A toy's neck is a short link, split lengthways, that closes over two lugs. Design the half that receives the other's pins and hook. Datum: joint plane, body pivot at the origin, head pivot 13.5 mm along.
- Lugs, centred on the joint plane, outer radius 2.8: body lug 2.2 thick, head lug 4.4. Both turn.
- Pins end in 2.4 mm spigots that reach 4.4 mm past the plane at the body pivot and 4.2 at the head.
- Hook, 1.1 thick and 1.8 wide: its face toward the head is 7.2 along, and its middle 1.1 below the pivots' line. Its barb, 0.4 high, points toward the head; its underside is 3.8 past the plane and its tip 4.7. It must spring back, and be freed from outside with a fingernail.
- The body's flange is 4.2 mm behind the body pivot; the head's underside is 3.2 from its own.
- Load: 5 N finger push at the head pivot.
- 200,000 a year.

The half mainly holds the far ends of two pins in line, so it needs accuracy more than spring, and ABS gives that. It is a link 4.7 mm deep with a round knuckle, 4.5 mm across, at each pivot.

Round reliefs, 6.3 mm across, clear the lugs' 5.6 mm. They are 1.2 and 2.3 mm deep, which leaves 0.1 mm beside each lug. Behind them, sockets 2.42 mm across take the spigots. Even if one spigot took the whole 5 N over 1.3 mm of length, the pressure would be 5 / (2.4 × 1.3) = 1.6 MPa. A sideways push asks more, for it tilts the body pin with 5 × 13.5 = 68 N mm. From the pin's root, 1.2 mm behind the joint plane, to the middle of its spigot's grip, 2.8 mm past it, is 4 mm, so the spigot takes up to 68 / 4 = 17 N. Even over 1.3 mm that is 17 / (2.4 × 1.3) = 5.4 MPa, and ABS yields at about 40.

The hook passes through a slot into a pocket 1 mm deep in the outer face. The pocket's floor is 3.7 mm from the joint plane, so the barb springs out over it with 0.1 mm to spare, no higher than the outer face but within reach of a nail.

Everything opens toward one face or the other, so the tool parts at the joint plane and has no slide.

The model, in FreeCAD:

```python
"""Socket neck half."""

import FreeCAD as App
import Part
from FreeCAD import Vector
from math import degrees, radians, tan

SNUG = 0.02
GAP = 0.2
DRAFT, CORE_DRAFT, LEAD_IN = 1, 0.6, 0.3
PLUG_LUG_T = 2.2
HEAD_LUG_T = 4.4
NECK_L = 13.5
NECK_X = 4.7
KNUCKLE_D = 4.5
KNUCKLE_X = 8.5
LUG_R = 2.8
NECK_SPIGOT_D = 2.4
NECK_RELIEF_D, NECK_POCKET = 2 * LUG_R + 0.7, 1
NECK_BELLY = [(3, -3.2), (5.7, -4.3), (7.3, -4.3), (10.5, -3)]


def slope(length, angle=DRAFT):
    return length * tan(radians(angle))


def outline(points, z=0):
    corners = [Vector(x, y, z) for x, y in points]
    return Part.Face(Part.makePolygon(corners + corners[:1]))


def oblong(x0, x1, y0, y1):
    return [(x0, y0), (x1, y0), (x1, y1), (x0, y1)]


def prism(points, z0, z1, draft):
    """The counterclockwise outline, drawn at z0 and carried up to z1, narrowing by the draft."""
    inset, rise = slope(z1 - z0, draft), Vector(0, 0, z1 - z0)
    base = [Vector(x, y, z0) for x, y in points]
    ways = [(b - a).normalize() for a, b in zip(base, base[1:] + base[:1])]
    inward = [Vector(-way.y, way.x, 0) for way in ways]

    faces, arcs, tips = [outline(points, z0)], [], []
    for corner, before, after in zip(base, inward[-1:] + inward[:-1], inward):
        top = corner + rise
        if before.cross(after).z < 0:
            # a hollow corner opens into a slim cone
            start, end = top + before * inset, top + after * inset
            middle = top + (before + after).normalize() * inset
            arcs.append(Part.Arc(start, middle, end).toShape())
            side = Part.LineSegment(corner, start).toShape()
            faces.append(side.revolve(corner, Vector(0, 0, -1), degrees(before.getAngle(after))))
        else:
            start = end = top + (before + after) * (inset / (1 + before.dot(after)))
            arcs.append(None)
        tips.append((start, end))

    rim = []
    for i in range(len(base)):
        j = (i + 1) % len(base)
        faces.append(Part.Face(Part.makePolygon([base[i], base[j], tips[j][0], tips[i][1], base[i]])))
        if arcs[i]:
            rim.append(arcs[i])
        rim.append(Part.LineSegment(tips[i][1], tips[j][0]).toShape())
    faces.append(Part.Face(Part.Wire(rim)))
    return Part.makeSolid(Part.makeShell(faces))


def pocket(points, z0, z1, radius, draft):
    """A pocket with rounded corners from z0 down to z1, narrowing by the draft."""
    core = outline(points, z0).makeOffset2D(-radius)
    mouth = core.makeOffset2D(radius).Wires[0]
    floor = core.makeOffset2D(radius - slope(z0 - z1, draft)).Wires[0]
    return Part.makeLoft([mouth, floor.translated(Vector(0, 0, z1 - z0))], True, True)


def peg(x, d, z0, z1, draft, lead):
    """A round post from z0 to z1, with draft and a chamfer at its tip."""
    tip = d / 2 - slope(z1 - z0, draft)
    post = Part.makeCone(d / 2, tip, z1 - lead - z0, Vector(x, 0, z0))
    return post.fuse(Part.makeCone(tip, tip - lead, lead, Vector(x, 0, z1 - lead)))


def bore(x, d, z0, z1):
    """A hole from its chamfered mouth at z0 to z1."""
    mouth = Part.makeCone(d / 2 + LEAD_IN, d / 2, LEAD_IN, Vector(x, 0, z0))
    return mouth.fuse(Part.makeCylinder(d / 2, z1 - z0 - LEAD_IN, Vector(x, 0, z0 + LEAD_IN)))


def neck_half():
    """Joint face on z = 0, the body's pivot at the origin and the head's pivot on +x."""
    r = KNUCKLE_D / 2
    side = [(0.6, -r + 0.1), *NECK_BELLY, (NECK_L - 0.6, -r + 0.1), (NECK_L, r - 0.3), (0, r - 0.3)]
    half = prism(side, 0, NECK_X, DRAFT)
    half = half.cut(pocket([(4, -2.2), (6.5, -3.1), (9.6, -2), (9.6, 0.7), (4, 0.7)], NECK_X, NECK_X - NECK_POCKET, 0.4, DRAFT))
    for at, lug, end in ((0, PLUG_LUG_T, KNUCKLE_X), (NECK_L, HEAD_LUG_T, NECK_X + 0.5)):
        half = half.cut(Part.makeCylinder(NECK_RELIEF_D / 2, lug / 2 + 0.1, Vector(at, 0, 0)))
        half = half.fuse(peg(at, KNUCKLE_D, lug / 2 + 0.1, end, CORE_DRAFT, LEAD_IN)).removeSplitter()
    half = half.cut(Part.makeCylinder((KNUCKLE_D - 1.6) / 2, 0.5, Vector(0, 0, KNUCKLE_X - 0.5)))
    bar = Part.makeBox(2 * (r - 0.6), 0.8, 0.4, Vector(-r + 0.6, -0.4, KNUCKLE_X - 0.5))
    return half.fuse(bar.rotated(Vector(0, 0, 0), Vector(0, 0, 1), 60)).removeSplitter()


NECK_HOOK = (7.2, -1.1)
NECK_HOOK_T = 1.1
NECK_HOOK_W = 1.8
NECK_BARB = 0.4
NECK_CATCH = NECK_X - NECK_POCKET + 0.1
NECK_PINS = ((0, PLUG_LUG_T / 2 + 0.1, 4.4), (NECK_L, HEAD_LUG_T / 2 + 0.1, 4.2))  # place, shoulder, the pin's reach into this half

half = neck_half()
for at, shoulder, reach in NECK_PINS:
    half = half.cut(bore(at, NECK_SPIGOT_D + SNUG, shoulder, reach + 0.1))

lean = slope(NECK_CATCH, CORE_DRAFT)
x, y = NECK_HOOK
window = oblong(x - NECK_HOOK_T - 2 * NECK_BARB, x + 0.05 + lean, y - NECK_HOOK_W / 2 - GAP, y + NECK_HOOK_W / 2 + GAP)
half = half.cut(prism(window, 0, NECK_CATCH, CORE_DRAFT))

result = half.removeSplitter()
Part.show(result)
```
